- A rubber-like sleeve cushions a link at the end of its swing. This piece is the stiff core that holds the sleeve on a wall.
- Sleeve: 14 mm bore, 19 mm long, standing on the wall's outer face (the datum). It must not turn or creep off.
- Wall: aluminium, with a 14 mm counterbore 2 mm deep. An M6 thread runs through the 11 mm of metal below it.
- The link strikes the sleeve sideways, centred 12.75 mm from the datum, with 410 N held.
- Nothing may stand out past the sleeve's free end.
- Surroundings: grinding dust.
- 100 pieces a year, two in each tool.

The held load makes 410 N x 12.75 mm = 5.2 N m at the wall, which is little for a solid post with a screw through it. Free-cutting steel 11SMnPb30, turned from bar and blackened, is enough.

The post is 21 mm long: 19 inside the sleeve and 2 in the wall's counterbore. The counterbore takes the side load, so the screw is not sheared. At 13.94 mm the diameter leaves 0.06 mm for the adhesive that holds the sleeve.

An 11 mm counterbore, 6 deep, hides the head of an M6 cap screw flush with the free end. 15 mm of steel with a 6.6 mm hole remain under the head, so an M6 x 25 reaches 10 mm into the wall's 11 mm of thread. Both ends have 0.3 mm chamfers to lead the post into sleeve and wall.

CAD program (CadQuery, mm):

```python
"""Stop post."""

import cadquery as cq

CLEAR = {3: 3.4, 4: 4.5, 6: 6.6, 8: 9}
BOND_GAP = 0.06
EDGE = 0.3
SLEEVE_L = 19
STOP_POST_D, STOP_POST_FOOT, STOP_POST_SINK = 14, 13, 2  # the steel core of the sleeve stands in a counterbore

result = (
    cq.Workplane("XY", origin=(0, 0, -STOP_POST_SINK))
    .circle((STOP_POST_D - BOND_GAP) / 2)
    .extrude(SLEEVE_L + STOP_POST_SINK)
    .faces("<Z or >Z")
    .edges()
    .chamfer(EDGE)
    .faces(">Z")
    .workplane(origin=(0, 0, SLEEVE_L))
    .cboreHole(CLEAR[6], 11, SLEEVE_L - STOP_POST_FOOT)
)
```
